- Job: joins three moving pieces of a thumb linkage, and so bends the thumb's two joints together.
- Datum: the rocker's pin, at (0, 0).
- Rocker: a 2 mm plate beside this part on the same 2.96 mm pin, which has 4.3 mm for both.
- First cuff: a 2.96 mm pin at (27.5, 0), between two cheeks 2.4 mm apart.
- Tip link: at (22.5, 16.5), a fork with a 2.2 mm slot that is open to 5 mm behind its pivot. A 2.5 mm dowel is pressed into the fork and turns in this part.
- Loads when the motor stalls: about 43 N at the rocker's pin and 26 N at the tip link, both ways.
- Indoor use, no regular oiling.
- 20 a year.

The tightest neighbour is a 2.2 mm fork, so a 2 mm plate runs in all three places with at least 0.1 mm on each side. Laser-cut 6061-T6 gives the outline, and the bores are then drilled and reamed, since pivot play adds up at the thumb's tip.

Two bores are 3 mm for the 2.96 mm pins. The third is 2.6 mm: its dowel is fixed in the fork, so the plate must turn freely on it.

Every eye has a radius of 2.4 mm. That stays well inside the fork's 5 mm, and leaves 3.6 mm² beside a 3 mm bore: 43/3.6 = 12 MPa. The load is light, and the fit of the pins matters more than strength.

The side between the rocker's and the cuff's eyes is straight, the other two are hollow, and a three-cornered window with 0.7 mm corners opens the middle.

CAD program (CadQuery, mm):

```python
"""Thumb coupler."""

from math import atan2, cos, degrees, dist, radians, sin, sqrt
import cadquery as cq

LINK_T = 2
EYE_R = 2.4
BORE_D = 3
LEAD_IN = 0.3
DOWEL_RUN_D = 2.6
COUPLER_BORES = (BORE_D, BORE_D, DOWEL_RUN_D)
THUMB = dict(CD=27.5, E=(22.5, 16.5), hollow=24)
COUPLER_HOLLOW = 60


def meet(p, r, q, s, side=1):
    """The point r from p and s from q, on the left (1) or right (-1) of p to q."""
    d = dist(p, q)
    along = (r * r - s * s + d * d) / (2 * d)
    return turned(p, heading(p, q), (along, side * sqrt(r * r - along * along)))


def heading(p, q):
    return degrees(atan2(q[1] - p[1], q[0] - p[0]))


def turned(origin, angle, p):
    c, s = cos(radians(angle)), sin(radians(angle))
    return (origin[0] + p[0] * c - p[1] * s, origin[1] + p[0] * s + p[1] * c)


def between(p, q, part):
    return (p[0] + (q[0] - p[0]) * part, p[1] + (q[1] - p[1]) * part)


def link_face(pins, sides):
    """Eyes at the pins, counter-clockwise. Each side is straight (0), hollow (a radius) or arched (a negative radius)."""
    runs = []
    for p, q, radius in zip(pins, pins[1:] + pins[:1], sides):
        if radius:
            reach = abs(radius + EYE_R)
            centre = meet(p, reach, q, reach, -1 if radius > 0 else 1)
            part = EYE_R / (radius + EYE_R)
            crown = turned(centre, heading(centre, between(p, q, 0.5)), (abs(radius), 0))
            runs.append((between(p, centre, part), crown, between(q, centre, part)))
        else:
            start, end = (turned(e, heading(p, q), (0, -EYE_R)) for e in (p, q))
            runs.append((start, None, end))
    face = cq.Workplane("XY").moveTo(*runs[-1][2])
    for pin, before, (start, crown, end) in zip(pins, runs[-1:] + runs[:-1], runs):
        first = heading(pin, before[2])
        middle = turned(pin, first + (heading(pin, start) - first) % 360 / 2, (EYE_R, 0))
        face = face.threePointArc(middle, start)
        face = face.threePointArc(crown, end) if crown else face.lineTo(*end)
    return face.close()


def window_face(pins, weights, size):
    """A three-cornered window."""
    middle = [sum(w * p[i] for w, p in zip(weights, pins)) for i in (0, 1)]
    corners = [between(middle, p, size) for p in pins]
    return cq.Sketch().polygon(corners + corners[:1]).vertices().fillet(0.7)


pins = [(0, 0), (THUMB["CD"], 0), THUMB["E"]]
bores = COUPLER_BORES

link = link_face(pins, (0, COUPLER_HOLLOW, THUMB["hollow"])).extrude(LINK_T / 2, both=True)
window = (
    cq.Workplane("XY")
    .placeSketch(window_face(pins, (0.25, 0.53, 0.22), 0.52))
    .extrude(LINK_T / 2, both=True)
)
link = link.cut(window)

# each bore has its lead-in on the underside
for (x, y), bore in zip(pins, bores):
    underside = cq.Workplane("YX", origin=(x, y, -LINK_T / 2))
    link = (
        link.copyWorkplane(underside)
        .pushPoints([(0, 0)])
        .cskHole(bore, bore + 2 * LEAD_IN, 90)
    )

result = link
```
